We need the hollow housing between a robot's turning spindle and its wrist drive: 3,000 a year, as light as practical.

Datum: spindle axis and end face; x forward, y left, z up, mm.

- Spindle: 80 across, 50 bore, eight M6 threads on a 65 circle. A fixed case ends at x = -5; a 4 mm slot at the top of its end face marks zero.
- Motor plate at x = 172: M6 screws come through it at y/z -31/±44, 12/±53, 99/7 and 99/-4; 5 mm dowels at 100/-46 and -36/-26.
- Two motors reach back from that plate: 60 square, 108 long, at 56/26; 40 square, 118 long, at 60/-26. Their cables plug in beside them, between y = 7 and 99.
- Hoses follow the axis. Fingers must reach their connectors at x = 77 from the right.
- Users bolt equipment on top with four M6 screws.

Room: y -65 to 120, z ±75. Peak loads: 610 N m bending, 90 N m twist. Coolant mist outside.

The hoses keep the axis, so both motors lie to their left and the housing is lopsided. Its section grows from about 106 mm square at the spindle to 155 x 126 mm at the motor plate.

This closed box suits gravity die casting in A356-T6 round one sand core, and the volume pays for the die. Walls are 5 mm. At the front, 610 N m gives only 610,000 / 95,000 = 6.4 MPa, so casting sets the wall, not strength. The sides lean from a parting at mid-height.

The core is held through the open front, the spindle bore, the side opening and a small hole, which a 28 mm cap shuts later. The side opening, 80 x 40 mm, is also the way to the hose connectors.

A 3 mm deep socket centres the housing on the spindle and leaves 2 mm to the fixed case. Eight M6 screws from inside see at most 4 × 610 / (8 × 0.065) = 4.7 kN each. Bosses inside the front edge take the plate's screws and dowels.

The users' four threads are blind, in bosses that stand 9 mm above the 5 mm roof. The larger motor lies only 2.4 mm under the roof at x = 96, y = 60, so with threads right through the roof, a screw that reaches more than 7 mm in would press on the motor. The bosses end at z = 73, within the room's 75, and give 8 mm of thread; 2 mm of metal is left under the drill's point, so a screw that is too long stops in the boss. The four add about 20 g.

The part in FreeCAD (millimetres):

```python
"""Forearm. The spindle's end face, x = 0 in the brief, lies at x = 228 here; y and z are the same."""

import math

import FreeCAD as App
import Part
from FreeCAD import Vector

O = (0, 0)
DRAFT, STOCK, LEAD_IN = 1.5, 3, 0.5


def spot(way, level, at=O):
    """The point at a level along an axis; at holds the other two coordinates, in the order x, y, z."""
    k = "XYZ".index(way[-1])
    return Vector(*at[:k], level, *at[k:2])


def polar(radius, angle, centre=O):
    return centre[0] + radius * math.cos(math.radians(angle)), centre[1] + radius * math.sin(math.radians(angle))


def bolt_circle(diameter, count, start=0):
    return [polar(diameter / 2, start + 360 * k / count) for k in range(count)]


def grid(first, second):
    return [(a, b) for a in first for b in second]


def belt(axis, level, circles, inset=0):
    """A band laid anticlockwise round circles (a, b, radius)."""
    circles = [(a, b, r - inset) for a, b, r in circles]
    pairs = list(zip(circles, circles[1:] + circles[:1]))
    normals = [math.degrees(math.atan2(q[1] - p[1], q[0] - p[0]) - math.acos((p[2] - q[2]) / math.dist(p[:2], q[:2]))) for p, q in pairs]
    edges = []
    for k, (p, q) in enumerate(pairs):
        sweep = (normals[k] - normals[k - 1]) % 360
        arc = [spot(axis, level, polar(p[2], normals[k - 1] + sweep * f, p)) for f in (0, 0.5, 1)]
        edges += [Part.Arc(*arc).toShape(), Part.LineSegment(arc[2], spot(axis, level, polar(q[2], normals[k], q))).toShape()]
    return Part.Wire(edges)


def corners(*points):
    """The circles that round an anticlockwise polygon of (a, b, corner radius)."""
    circles = []
    for before, (a, b, r), after in zip(points[-1:] + points[:-1], points, points[1:] + points[:1]):
        u, v = Vector(before[0] - a, before[1] - b, 0), Vector(after[0] - a, after[1] - b, 0)
        u.normalize()
        v.normalize()
        centre = Vector(a, b, 0) + (u + v) * (r / v.cross(u).z)
        circles.append((centre.x, centre.y, r))
    return circles


def oblong(a0, a1, b0, b1, r):
    return corners((a0, b0, r), (a1, b0, r), (a1, b1, r), (a0, b1, r))


def slab(axis, circles, low, high):
    """A straight extrusion of a belt of circles."""
    return Part.Face(belt(axis, low, circles)).extrude(spot(axis, high - low))


def turned(axis, profile, at=O):
    """A closed profile of (diameter, level), revolved."""
    points = [spot(axis, level, (at[0] + d / 2, at[1])) for d, level in profile]
    return Part.Face(Part.makePolygon(points + points[:1])).revolve(spot(axis, 0, at), spot(axis, 1), 360)


def lofted(axis, rows):
    """A ruled loft through rows of (level, circles) or (level, circles, inset)."""
    return Part.makeLoft([belt(axis, *row) for row in rows], True, True)


def pad(circles, low, parting, high, edge=0):
    """An outline drawn both ways along z from the parting with draft, its two rims rounded."""
    slope = math.tan(math.radians(DRAFT))
    body = lofted("Z", [(low, circles, (parting - low) * slope), (parting, circles), (high, circles, (high - parting) * slope)])
    if edge:
        rims = [e for e in body.Edges if min(abs(e.CenterOfMass.z - low), abs(e.CenterOfMass.z - high)) < 0.01]
        body = body.makeFillet(edge, rims)
    return body


class Screws:
    def __init__(self, d, length, way, seat, points):
        self.d, self.length, self.way, self.seat, self.points = d, length, way, seat, points


PITCH = {3: 0.5, 4: 0.7, 5: 0.8, 6: 1, 8: 1.25, 10: 1.5, 12: 1.75, 16: 2}
TAP_DRILL = {3: 2.5, 4: 3.3, 5: 4.2, 6: 5, 8: 6.8, 10: 8.5, 12: 10.2, 16: 14}
CLEARANCE = {3: 3.4, 4: 4.5, 5: 5.5, 6: 6.6, 8: 9, 10: 11, 12: 13.5, 16: 18}
DRILL_POINT = 0.18  # a 140 degree point, in diameters


def sign(way):
    return 1 if way[0] == "+" else -1


def milled(way, top, floor, outline):
    return slab(way, outline, floor, top)


def bored(way, top, floor, d, at=O):
    """A bore for a fit, with a lead-in at its mouth."""
    return turned(way, [(0, top), (d + 2 * LEAD_IN, top), (d, top - sign(way) * LEAD_IN), (d, floor), (0, floor)], at)


def drilled(way, top, floor, d, points):
    return [turned(way, [(0, top), (d, top), (d, floor), (0, floor)], at) for at in points]


def blind_holes(way, top, d, length, core, depth, points):
    """Holes of full diameter over a length, and of the core's down to the drill point."""
    out = sign(way)
    end, floor = top - out * length, top - out * depth
    profile = [(0, top), (d, top), (d, end), (core, end), (core, floor), (0, floor - out * core * DRILL_POINT)]
    return [turned(way, profile, at) for at in points]


def blind_thread(way, top, d, length, points):
    return blind_holes(way, top, d, length, TAP_DRILL[d], length + 3 * PITCH[d], points)


def tapped(screws, top, through=None, more=()):
    """Threads for a set of screws: through to a level, or blind and two pitches past the tips."""
    points = [*screws.points, *more]
    if through is not None:
        return drilled(screws.way, top, through, screws.d, points)
    return blind_thread(screws.way, top, screws.d, math.ceil(screws.length - abs(screws.seat - top) + 2 * PITCH[screws.d]), points)


def zero_notch(way, face, inner, outer, angle):
    """A radial slot, 4 wide; a gauge blade drops into those of two links when their axis stands at zero."""
    return milled(way, face + sign(way) * STOCK, face - sign(way) * 2, [(*polar(radius, angle), 2) for radius in (inner, outer)])


def dowel_holes(way, top, d, depth, points):
    return blind_holes(way, top, d, depth, d - 0.2, depth + 1, points)


FOREARM_REAR, FOREARM_FRONT, WRIST_ARM_REAR, FOREARM_LEFT, FOREARM_WALL = 225, 400, 410, 109, 5


def forearm_section(right, left, half, right_corner, left_corner, lean=1):
    """Eight-sided, with the sides leaning in from the middle for draft."""
    upper = [(left - lean, half - left_corner, 12), (left - left_corner, half, 12), (right + right_corner, half, 12), (right + 1, half - right_corner, 12)]
    return corners((left, 0, 40), *upper, (right, 0, 40), *[(y, -z, r) for y, z, r in upper[::-1]])


FOREARM_END = forearm_section(-46, FOREARM_LEFT, 63, 26, 12)
FOREARM_ROWS = [(FOREARM_REAR - 4, forearm_section(-52, 54, 53, 29, 29, 1.5)), (258, forearm_section(-52, FOREARM_LEFT, 64, 27, 16, 2)), (FOREARM_FRONT + 4, FOREARM_END)]


def forearm_skin():
    forearm = lofted("X", FOREARM_ROWS)
    forearm = forearm.common(pad(oblong(FOREARM_REAR - STOCK, FOREARM_FRONT + 3.5, -70, 120, 4), -70, 0, 70))
    seat = pad(oblong(266, 382, -56, -40, 4), -33, 0, 33, 2)  # seat of the access cover
    panel = pad(oblong(274, 386, 102, FOREARM_LEFT + 2, 3), -34, 0, 34, 1.5)  # raised panel
    bosses = [turned("Z", [(0, 60), (17, 60), (16, ROOF_SEAT + 2), (0, ROOF_SEAT + 2)], at) for at in ROOF_PLUGS.points]  # bosses for the user's equipment
    return forearm.fuse([seat, panel, *bosses]).removeSplitter()


PILOT_PLAY = 0.04
FRONT_SEAL = (80, 100, 10)
GASKET = 1
GAUGE = 1.9
SPINDLE_END = 228
BULKHEAD = 440
FOREARM_SIDE = -54
ROOF_SEAT = 73  # the bosses on the roof are high enough for blind threads, so that no screw reaches the motor under them
FOREARM_SCREWS = Screws(6, 20, "+X", SPINDLE_END + 10, bolt_circle(65, 8, 22.5))
ACCESS_SCREWS = Screws(4, 10, "-Y", FOREARM_SIDE - GASKET - GAUGE, grid((275, 373), (-24, 24)))
ROOF_PLUGS = Screws(6, 5, "+Z", ROOF_SEAT - 1, grid((264, 324), (24, 60)))  # they shut the threads for the user's equipment
FOREARM_PLUG = Screws(5, 10, "-X", 240, [(68, 36)])
WRIST_ARM_SCREWS = Screws(6, 35, "+X", WRIST_ARM_REAR + 13, [(-31, 44), (-31, -44), (12, 53), (12, -53)])
BULKHEAD_SCREWS = Screws(6, 50, "+X", BULKHEAD, [(99, 7), (99, -4)])
PLATE_DOWELS = [(100, -46), (-36, -26)]
CORE_HOLE_AT, CORE_CAP, CORE_CAP_SEAT = (70, 0), (28, 7), 249  # a sealing cap shuts the core hole in the shoulder
FOREARM_CUTS = [
    milled("-X", FOREARM_REAR - 3, FOREARM_REAR, oblong(-64, 72, -64, 64, 26)),
    bored("-X", FOREARM_REAR, SPINDLE_END, FRONT_SEAL[0] + PILOT_PLAY),
    *drilled("-X", SPINDLE_END, 243, 50, [O]),
    *drilled("-X", SPINDLE_END, FOREARM_SCREWS.seat, CLEARANCE[6], FOREARM_SCREWS.points),
    bored("-X", FOREARM_REAR, CORE_CAP_SEAT, CORE_CAP[0], CORE_HOLE_AT),
    milled("+X", FOREARM_FRONT + 4, FOREARM_FRONT, oblong(-56, 115, -73, 73, 26)),
    *drilled("+X", 244, FOREARM_SCREWS.seat, 14, FOREARM_SCREWS.points),
    *tapped(WRIST_ARM_SCREWS, FOREARM_FRONT, more=BULKHEAD_SCREWS.points),
    *dowel_holes("+X", FOREARM_FRONT, 5, 7.5, PLATE_DOWELS),
    milled("-Y", FOREARM_SIDE - 3, FOREARM_SIDE, oblong(254, 394, -44, 44, 26)),
    *tapped(ACCESS_SCREWS, FOREARM_SIDE, -40),
    *drilled("+Z", ROOF_SEAT + 3, ROOF_SEAT, 20, ROOF_PLUGS.points),
    *blind_thread("+Z", ROOF_SEAT, 6, 8, ROOF_PLUGS.points),
    *drilled("-X", FOREARM_REAR, FOREARM_PLUG.seat, 11, FOREARM_PLUG.points),
    *tapped(FOREARM_PLUG, FOREARM_PLUG.seat, CORE_CAP_SEAT + STOCK),
    zero_notch("-X", FOREARM_REAR, 46, 57, 90),
]


def forearm_prints():
    return [turned("X", [(0, 194), (44, 195), (44, 245), (0, 245)]), lofted("X", [(FOREARM_FRONT + STOCK, FOREARM_END, FOREARM_WALL), (440, FOREARM_END, FOREARM_WALL)]),
            pad(oblong(284, 364, -80, -30, 4), -20, 0, 20, 3), turned("X", [(0, 199), (22, 200), (22, 262), (0, 262)], CORE_HOLE_AT)]


def forearm_core():
    core = lofted("X", [(240, forearm_section(-52, 76, 58, 28, 24), FOREARM_WALL), (261, FOREARM_ROWS[1][1], FOREARM_WALL), (FOREARM_FRONT + STOCK, FOREARM_END, FOREARM_WALL)])
    for y, z in WRIST_ARM_SCREWS.points + PLATE_DOWELS:  # bosses
        outward = (0, math.copysign(14, z)) if abs(z) > 50 else (math.copysign(14, y), z / 4)
        shape = oblong(93.5, 115, -70, 14, 6) if y > 90 else [(y, z, 6.5), (y + outward[0], z + outward[1], 10)]  # the left one runs on to a riser
        core = core.cut(slab("X", shape, 378, FOREARM_FRONT + STOCK))
    core = core.cut(slab("X", [(*CORE_HOLE_AT, 20), (*FOREARM_PLUG.points[0], 8)], 230, CORE_CAP_SEAT + STOCK))
    return core.fuse(forearm_prints()).removeSplitter()


blank = forearm_skin()
core = forearm_core()

result = blank.cut(core).cut(FOREARM_CUTS)
Part.show(result)
```
